Each blade of a vertical-axis wind rotor needs a member along its leading edge. It stiffens the blade and forms its rounded nose.

Datum: the rotor's axis and the blade's lower end.
- The blade is 970 mm high. Its leading member follows a helix of 398 mm radius that turns 68 degrees over that height, clockwise going up, seen from above.
- Two aluminium ribs, 6 mm thick, hold it at heights of 94 and 577 mm.
- Thin skins are bonded to its inner and outer side.
- End plates close the blade; their inner faces lie at 3 and 967 mm, and no gap may show.
- The nose may be up to 30 mm thick.
- At 250 rpm, the member and its share of the skins pull outward with 0.2 kN, spread over the length.
- Six a year, outdoors, down to -25 °C.

A round tube gives the nose its shape and the blade its stiffness in one piece. I take 6061-T6 tube, 25 mm by 1.5 mm, which can be welded to the aluminium ribs.

The helix leans 26 degrees from upright, and its bend radius is 398 / sin² 26 = 2.07 m. That is gentle enough to roll, with only 0.6 % strain at the tube's surface, so six a year need no press tool.

The worst place is the upper rib, with about 434 mm of tube free above it. The pull there bends the tube by 18 N m, and 18 000 / 614 mm³ gives 29 MPa. That leaves margin even where welding has softened the alloy.

The tube is rolled too long. Its slanting ends are then milled level, at heights of 3 and 967 mm, so that they meet the end plates flat and close the nose.

The model, in FreeCAD:

```python
"""Nose spar."""

import math
import FreeCAD as App
import Part
from FreeCAD import Vector


def polar(radius, angle):
    return (radius * math.cos(math.radians(angle)), radius * math.sin(math.radians(angle)))


def tube_section(outside, wall, centre, normal):
    return [Part.Wire(Part.Circle(centre, normal, radius).toShape()) for radius in (outside / 2, outside / 2 - wall)]


BLADE_H = 970
BLADE_R = 402
BLADE_FLAT = 28  # the middle of the chord lies this far inside the circle of its edges
BLADE_SPAN, BLADE_TWIST = 59.5, 68  # chord and twist in degrees
CHORD = BLADE_R * math.radians(BLADE_SPAN)
TIP_T = 3
SPARS = {"Nose spar": (25, 1.5), "Main spar": (45, 2), "Tail spar": (25, 1.5)}  # diameter and wall
SPAR_AT = {"Nose spar": (14, 9), "Main spar": (170, 0), "Tail spar": (305, -8)}  # place along the chord, and the skins' slope there


def blade_turn(z):
    return BLADE_TWIST * (0.5 - z / BLADE_H)


def at_level(point, z):
    """A point carried along the blade's twist to height z."""
    turn = App.Rotation(Vector(0, 0, 1), blade_turn(z) - blade_turn(point.z))
    return turn.multVec(Vector(point.x, point.y, z))


def on_camber(s):
    """The point s from the nose, at half height."""
    return Vector(*polar(BLADE_R - 4 * BLADE_FLAT * s / CHORD * (1 - s / CHORD), math.degrees(s / BLADE_R) - BLADE_SPAN / 2), BLADE_H / 2)


def spar_path(name):
    """The nose spar is rolled long, and trimmed to the tips; the others stop short of them."""
    inset = TIP_T + SPARS[name][0] / 4 * (-1 if name == "Nose spar" else 1)
    start = at_level(on_camber(SPAR_AT[name][0]), inset)
    path = Part.makeHelix(BLADE_H * 360 / BLADE_TWIST, BLADE_H - 2 * inset, math.hypot(start.x, start.y), 0, True)
    path.translate(Vector(0, 0, inset))
    path.rotate(Vector(0, 0, 0), Vector(0, 0, 1), math.degrees(math.atan2(start.y, start.x)))
    return path


def make_spar(name):
    path = spar_path(name)
    edge = path.Edges[0]
    centre = edge.valueAt(edge.FirstParameter)
    normal = edge.tangentAt(edge.FirstParameter)
    outer, inner = [Part.Wire(path.Edges).makePipeShell([section], True, True)
                    for section in tube_section(*SPARS[name], centre, normal)]
    spar = outer.cut(inner)
    if name == "Nose spar":
        size = 3 * BLADE_R
        spar = spar.common(Part.makeBox(size, size, BLADE_H - 2 * TIP_T, Vector(-size / 2, -size / 2, TIP_T)))
    return spar


result = make_spar("Nose spar")
Part.show(result)
```
